- One side of a caster fork on a mower; two legs a fork, 120 a year.
- Datum: swivel axis, at the top face of the fork's crown.
- The crown is a block 10 mm thick, 58 mm long and 76 mm wide. The leg is welded to its side.
- An M10 wheel bolt passes 52 mm behind the axis and 136 mm below the datum. It clamps a 76 mm sleeve between the two legs.
- The wheel is 200 mm in diameter and 60 mm wide.
- The fork swings full circle; stay within 150 mm of the swivel axis.
- Loads on the pair at the wheel bolt: 970 N backward from a kerb, or 440 N sideways when the machine turns against one.
- Wet ground, stones.

The sideways blow governs, because it bends the plate across its thickness. Each leg takes 220 N, 126 mm below the crown's underside. With no help from the wheel bolt that is 28 N m on a section 58 × 4 mm, or about 180 MPa. S235 holds that; counted the same way, a 3 mm leg would see 320 MPa, above its yield. The 970 N kerb load acts in the plate's strong direction and gives only about 27 MPa.

The leg stays flat, so it is just laser-cut, and the same part fits either side. It is as long as the crown at the top and leans back to the wheel bolt, narrowing to 42 mm at the foot. The foot's corners are rounded.

Its top edge lies 3 mm below the crown's face, which leaves a step for the weld. The bolt hole is 10.5 mm. Powder goes on after the fork is welded.

The model, in FreeCAD:

```python
"""Fork leg. From the swivel's axis at the crown's top; the wheel trails toward +x."""

import math

import FreeCAD as App
import Part
from FreeCAD import Vector

CASTER_D = 200
TRAIL = 52
FORK_Z = 236
FORK_L = 58
FORK_T = 4
FORK_EYE = 20
SLEEVE_BORE = 10.5


def rounded_outline(points):
    """A closed outline through (x, y) or (x, y, corner radius)."""
    corners = [Vector(p[0], p[1], 0) for p in points]
    starts, ends, arcs = [], [], []
    for i, p in enumerate(points):
        corner = corners[i]
        start = end = corner
        arc = None
        if len(p) == 3:
            radius = p[2]
            back = (corners[i - 1] - corner).normalize()
            ahead = (corners[(i + 1) % len(corners)] - corner).normalize()
            half = back.getAngle(ahead) / 2
            start = corner + back * (radius / math.tan(half))
            end = corner + ahead * (radius / math.tan(half))
            middle = corner + (back + ahead).normalize() * (radius / math.sin(half) - radius)
            arc = Part.Arc(start, middle, end).toShape()
        starts.append(start)
        ends.append(end)
        arcs.append(arc)
    edges = []
    for i, start in enumerate(starts):
        edges.append(Part.LineSegment(ends[i - 1], start).toShape())
        if arcs[i]:
            edges.append(arcs[i])
    return Part.Face(Part.Wire(edges))


def drill(shape, diameter, places, depth=12):
    """Holes along the z of each place, as deep to one side as to the other."""
    for place in places:
        shape = shape.cut(Part.makeCylinder(diameter / 2, 2 * depth, place - Vector(0, 0, depth)))
    return shape


drop, heel = FORK_Z - CASTER_D / 2, FORK_L / 2
leg = rounded_outline([
    (-heel, -3),
    (heel, -3),
    (heel, -23),
    (TRAIL + FORK_EYE + 4, -drop - FORK_EYE, FORK_EYE - 6),
    (TRAIL - FORK_EYE + 2, -drop - FORK_EYE, FORK_EYE - 6),
    (-heel, -23),
]).extrude(Vector(0, 0, FORK_T))
leg = drill(leg, SLEEVE_BORE, [Vector(TRAIL, -drop, 0)])

result = leg
Part.show(result)
```
